This part carries a dividing head's worm and, turned by a lever with an M8 stud, swings it clear of its wheel, 75 mm across and 16 mm wide. From the wheel's centre, the meshed worm's axis is 48 mm down; the body's 42 mm bore has its axis 49.9 mm down and 2.3 mm towards the nose, and runs from the outer face at 88 mm to 61 mm on the far side; the worm has a 16 mm journal on the outer side, a 29.3 mm thread 40 mm long, a 30 mm journal from 30 to 60 mm on the far side with a collar behind it, and a thrust nut at 110 mm outside. An M6 lock stud stands 31 mm from the bore's axis towards the nose, the table is 50 mm below that axis, worm thrust is 1,710 N either way, oil comes daily, and 600 are needed yearly.

Turning one sleeve moves the worm without a slide. The worm's bore is 3 mm off centre, so 100° of turn shifts it 3 × (cos 50° + cos 30°) = 4.5 mm outwards, about 0.6 mm clear of the wheel.

Cast iron, turned from bar, lets the oiled journals run directly in it. The bearings are a 16 mm and a 30 mm bore, each carrying its journal over about 30 mm; the outer end is opened to 17 mm. The thinnest wall is 3 mm.

A window 52 mm long removes half the sleeve at the wheel. It faces midway between the two positions, so the wheel has room in both.

A flange, 76 mm by 6 mm, takes thrust against the body in one direction; in the other only the M6 lock holds. The lock's curved slot ends the outward swing and runs 8° past mesh, leaving room to adjust. A 45 mm hub holds the lever.

CAD program (build123d, mm):

```python
"""Eccentric sleeve, turned as in mesh. The origin is on the axis of the body's 42 mm bore, opposite the wheel's centre;
+x points up to the wheel, +y towards the nose and -z to the outer side."""

from dataclasses import dataclass
from math import cos, radians, sin
from build123d import *

RUN = 0.04
EDGE = 0.5
BODY_END = 88
SLEEVE_D, THROW, THROW_AT, RELEASE, TAKE_UP, SLEEVE_TOP, SLEEVE_FLOOR, WINDOW = 42, 3, -50, 100, 8, 60, -58, 26
FLANGE_D = 76
FLANGE_T = 6
ARC_R = 31
ARC_W = 6.1
ARC_AT = 90
HUB_D = 45
HUB_END = -110
LEVER_Z = -101
LEVER_AT = -5
LEVER_SEAT = 21.5
LEVER_D = 12
LEVER_M = 8
CUT = Mode.SUBTRACT
ALONG_X = Rot(0, 90, 0)


def polar(r, angle):
    return r * cos(radians(angle)), r * sin(radians(angle))


def steps(start, *lands, edge=EDGE, bore=False):
    """A turned line of (diameter, z). A land is (d, end) or, tapered, (d, d at its end, end); outer corners are chamfered."""
    way, line = (-1 if bore else 1), []
    for k, (*d, end) in enumerate(lands):
        a, b = d[0], d[-1]
        rise = way * (a - lands[k - 1][-2]) if k else 99
        fall = way * (b - lands[k + 1][0]) if k + 1 < len(lands) else 99
        c0, c1, slope = min(edge, rise / 4), min(edge, fall / 4), (b - a) / (end - start)
        line += [(a - 2 * way * c0, start), (a + slope * c0, start + c0)] if c0 > 0.1 else [(a, start)] * (abs(rise) > 1e-6)
        line += [(b - slope * c1, end - c1), (b - 2 * way * c1, end)] if c1 > 0.1 else [(b, end)]
        start = end
    return line


def half(line, blends=()):
    """The half section through points (diameter, z); blends are (number of the point, radius)."""
    with BuildSketch(Plane.XZ) as section:
        with BuildLine():
            Polyline([(d / 2, z) for d, z in line], close=True)
        make_face()
        for k, radius in blends:
            fillet(section.vertices().sort_by_distance((line[k][0] / 2, line[k][1], 0))[0], radius)
    return section.sketch


@dataclass
class Turned:
    """A round blank. Grooves are (d, from, to); outside threads are (d, pitch, from, to)."""
    outside: list
    inside: list = ()
    grooves: list = ()
    threads: list = ()

    def section(self):
        inside = self.inside or [(0, self.outside[0][1]), (0, self.outside[-1][1])]
        face = half(self.outside + inside[::-1])
        for d, a, b in self.grooves:
            face -= half([(d, a), (d + 12, a), (d + 12, b), (d, b)])
        return face


def rod(d, start, end, at=Location()):
    return at * Pos(0, 0, start) * Solid.make_cylinder(d / 2, end - start)


WORM_IN_SLEEVE = polar(THROW, THROW_AT)
ARC = (ARC_AT - TAKE_UP, ARC_AT + RELEASE)
ECCENTRIC = Turned(steps(HUB_END, (HUB_D, -BODY_END - FLANGE_T), (FLANGE_D, -BODY_END), (SLEEVE_D - RUN, SLEEVE_TOP)))
WORM_SEATS = [(17, HUB_END, SLEEVE_FLOOR), (16, SLEEVE_FLOOR, -WINDOW - 2), (30, -WINDOW - 2, SLEEVE_TOP)]


def lever_place(angle, seat):
    return Rot(0, 0, angle) * Pos(seat, 0, LEVER_Z) * ALONG_X


with BuildPart() as sleeve:
    revolve(ECCENTRIC.section())
    add([rod(*seat, Pos(*WORM_IN_SLEEVE)) for seat in WORM_SEATS], mode=CUT)
    with Locations(Rot(0, 0, RELEASE / 2 - 90) * Pos(0, SLEEVE_D / 2)):
        Box(2 * SLEEVE_D, SLEEVE_D, 2 * WINDOW, mode=CUT)  # window for the wheel
    with BuildSketch(Plane.XY.offset(-BODY_END)):
        SlotArc(Edge.make_circle(ARC_R, Plane.XY, *ARC), ARC_W)
    extrude(amount=-FLANGE_T, mode=CUT)
    seat = lever_place(LEVER_AT, LEVER_SEAT)
    add([rod(LEVER_D + 1, 0, 5, seat), rod(LEVER_M, -14, 0, seat)], mode=CUT)

result = sleeve.part
```
